Design the hollow shaft that joins a robot joint's motor to its reducer. It runs at up to 2400 rpm and carries 5.4 N m at peak. Heights are from the end face of the reducer's input, positive to the rear.

- Reducer input: 54 mm outside, 36 mm bore, six M4 threads 5.5 mm deep on a 45 mm circle. The screws go in from the rear. The reducer's body ends at −7.
- A tube of 31.75 mm passes through the middle.
- Magnet ring: bore 62, from 0.5 to 25.5, bonded on.
- Ball bearing: bore 60, from 33 to 43.
- Two clutch discs between 43.5 and 47.7, bore 60.2 with two flats 58.6 apart. The shaft must turn them.
- A snap ring 1 mm thick, rear face at 49.8, holds the clutch spring's 115 N.
- Encoder ring: bore 58.85, from 50.8 to 52.4. A sensor begins at 53.
- Motor windings leave 77 mm of diameter free.
- 300 a year.

Nearly everything here is round about one axis, and the bearing, magnets and reducer must run true to each other. So the shaft is turned from C45 hollow bar in two chuckings, then blackened.

A 4 mm deep socket of 54.03 mm centres it on the reducer's input. Behind that, a 5.5 mm web takes the six screws. The rear bore is 54 mm because the M4 heads reach out to 45 + 7 = 52 mm and must pass through it. The web's own bore of 36 mm clears the tube.

Outside, a 66 mm collar stops the magnet ring, whose seat is 61.95 mm for a thin bond. The bearing journal is 60 mm. Two flats 58.4 mm apart turn the clutch discs, and a groove 1.1 mm wide and 0.6 mm deep holds the snap ring. The last step, 58.8 mm, locates the encoder ring.

The thinnest wall is 2.2 mm, at the flats. Steel keeps the journal and the groove's edge sound at that thickness.

CAD program (CadQuery, mm):

```python
"""Large rotor shaft. z points to the rear; the end face of the reducer's input, from which the brief's heights run, is at z = -15.5."""

import cadquery as cq

CLEAR = {2: 2.4, 3: 3.4, 4: 4.5, 5: 5.5, 6: 6.6, 8: 9, 10: 11}  # clearance holes, ISO 273
LEAD_IN = 0.5
PILOT_PLAY = 0.03  # play of the three pilots on a reducer, whose own sizes are h6 and H7; ours are held to JS7 and js7
BOND = 0.05  # play of a bonded seat

INLET_SCREWS = 6
INLET_OUT = 7
RUN_GAP = 1  # between a housing's mouth and the flange that turns before it
STAR_T = 2
SHIM_T = 0.5
DISC_T = 0.61
LINING_T = 0.5
KEY_FLAT = 0.8
WAVE_H = 1.1
RETAINER_T = 1
RETAINER_GROOVE = (1.1, 0.6)
RETAINER_LAND = 1
ROTOR_WEB = 5.5
RING_T = 1.6
RING_STEP = 0.6
PLATE_UP = 12

mouth = -79  # z of the housing's open end
sink = 0  # the reducer stands this deep in the output flange
output_height = 25  # of the reducer's output before the flange's seat
body_depth = 32.5  # of the reducer behind the flange
reducer_bore = 36
inlet_d, circle, m = 54, 45, 4  # the input end: diameter, bolt circle, thread
stack = 25
winding = 6  # height of the end windings
motor_bore = 62
bearing_bore, bearing_width = 60, 10  # the rotor's rear bearing
shaft_bore = 54

face = mouth - RUN_GAP - sink  # the reducer's output face
body_end = face + output_height + body_depth
inlet_z = body_end + INLET_OUT
stack_z = body_end + winding + 1.5
wall_z = stack_z + stack + winding + 1.5  # the carrier's rear wall
back = wall_z + bearing_width
star_z = back + SHIM_T + DISC_T + LINING_T
wave_z = star_z + STAR_T + LINING_T + DISC_T
retainer_z = wave_z + WAVE_H
step_z = retainer_z + RETAINER_T + RETAINER_LAND  # the rotor encoder's ring

front, tail, web = body_end + 3, step_z + RING_T, inlet_z + ROTOR_WEB
pilot = (inlet_d + PILOT_PLAY) / 2
seat = (motor_bore - BOND) / 2
journal = bearing_bore / 2
bore = reducer_bore / 2
inside = shaft_bore / 2

rotor_shaft_section = [
    (pilot + LEAD_IN, front),
    (seat + 2, front),
    (seat + 2, stack_z),
    (seat, stack_z),
    (seat, wall_z - 0.3),
    (seat - 0.3, wall_z),
    (journal, wall_z),
    (journal, step_z - 0.2),
    (journal - 0.2, step_z),
    (journal - RING_STEP, step_z),
    (journal - RING_STEP, tail - 0.3),
    (journal - RING_STEP - 0.3, tail),
    (inside, tail),
    (inside, web),
    (bore, web),
    (bore, inlet_z),
    (pilot, inlet_z),
    (pilot, front + LEAD_IN),
]
shaft = cq.Workplane("XZ").polyline(rotor_shaft_section).close().revolve(360, (0, 0, 0), (0, 1, 0))

width, depth = RETAINER_GROOVE
retainer_groove = (
    cq.Workplane("XY", origin=(0, 0, retainer_z + RETAINER_T - width))
    .circle(journal + 0.5)
    .circle(journal - depth)
    .extrude(width)
)

# the flats that carry the pressure discs
flats = (
    cq.Workplane("XY", origin=(0, 0, back))
    .pushPoints([(0, journal), (0, -journal)])
    .rect(bearing_bore, 2 * KEY_FLAT)
    .extrude(PLATE_UP)
)

screw_holes = (
    cq.Workplane("XY", origin=(0, 0, inlet_z))
    .polarArray(circle / 2, 0, 360, INLET_SCREWS)
    .circle(CLEAR[m] / 2)
    .extrude(ROTOR_WEB)
)

result = shaft.cut(retainer_groove).cut(flats).cut(screw_holes)
```
